Inside a robot arm the wire bundle is held at six places between the joints, so that it twists only where it should. One bracket design has to serve all six.

Requirements:
- Mounting: two M4 threads at x = ±9 mm, y = −2 mm from the centre of a flat face at least 42 mm across; at the sixth place they are in the ends of two 7 mm hexagon posts.
- Bundle: 18 to 22 mm thick, fastened with a cable tie. At five places it runs along x, with its underside 25 to 35 mm off the face. At the sixth it runs square to the face, alongside the bracket.
- Pull from the twisting bundle: allow 50 N in any direction.
- Nothing may chafe the insulation.
- Dry, closed rooms.
- 6,000 a year.

An angle of 2 mm galvanised sheet, laser-cut and bent once, gives a foot for the screws and an upright for the bundle. At 6,000 a year it needs no tool of its own.

The foot is 32 × 20 mm, so its corners stay within the 42 mm face. The upright is 30 mm high: the bundle lies along its top edge, or along its outer side at the sixth place. Two 6 × 4 mm slots, 23 mm above the mounting face and centred 8 mm to each side of the middle, take the ties and leave 5 mm of metal above them. At the first five places one tie goes through each. At the sixth a 3.6 mm tie passes behind the 10 mm of metal between them. A single slot in the middle would give that tie no metal to grip, and one led round the side of the upright would drag the bundle over 10 mm off the middle, onto the side edge.

With 50 N at the middle of a 22 mm bundle, which lies on 1 mm of nylon edging and so 12 mm above the top edge, the upright bends at its root with 50 × 40 / (32 × 2² / 6) = 94 MPa, which mild sheet carries. The two 4.5 mm holes lie well clear of the bend, so the screw heads sit flat. The piece is tumbled afterwards, which takes the sharp edges off. That isn't enough under the bundle: the upright's top edge is only 2 mm thick, and on its bare steel, or on square corners at its ends, the twisting wires would chafe. So the corners have a radius of 5 mm, cut in the blank, and the top edge carries a straight clip-on nylon edging for 2 mm sheet, 32 mm long. It grips the 22 mm between the corners and reaches out over both of them, so that a bundle that slopes down toward the face bends over nylon, not over steel. Its cut ends are rounded. It is at most 5 mm deep, so that it stays clear of the slots, and it puts the underside of the bundle 31 mm off the face.

CAD program (build123d, mm):

```python
"""Harness bracket."""

from build123d import *

CLEAR = {3: 3.4, 4: 4.5, 5: 5.5, 6: 6.6, 8: 9, 10: 11, 16: 18.5}
BRACKET_HOLES, BRACKET_H, BRACKET_W, BRACKET_FOOT, BRACKET_SHEET = [(-9, -2), (9, -2)], 30, 32, 10, 2


def angle_section(foot, height, t):
    """Sketch across x of sheet bent up at y = foot, with an inner radius of one thickness."""
    with BuildSketch(Plane.YZ) as bent:
        Polygon((-foot, 0), (foot, 0), (foot, height), (foot - t, height), (foot - t, t), (-foot, t), align=None)
        fillet(bent.vertices().sort_by_distance((foot, 0))[0], 2 * t)
        fillet(bent.vertices().sort_by_distance((foot - t, t))[0], t)
    return bent.sketch


BRACKET_SLOT = (6, 4, BRACKET_H - 7)  # for the cable ties: length, width, height
SLOT_X = 8  # from the middle to each slot; a tie can pass behind the metal between them
CORNER_R = 5  # at the ends of the top edge, under the ends of a straight nylon edging

with BuildPart() as bracket:
    extrude(angle_section(BRACKET_FOOT, BRACKET_H, BRACKET_SHEET), BRACKET_W / 2, both=True)
    fillet(bracket.edges().filter_by(Axis.Y).group_by(Axis.Z)[-1], CORNER_R)
    with Locations(*BRACKET_HOLES):
        Hole(CLEAR[4] / 2)
    with BuildSketch(Plane.XZ), Locations((-SLOT_X, BRACKET_SLOT[2]), (SLOT_X, BRACKET_SLOT[2])):
        SlotOverall(*BRACKET_SLOT[:2])
    extrude(amount=-BRACKET_FOOT, mode=Mode.SUBTRACT)

result = bracket.part
```
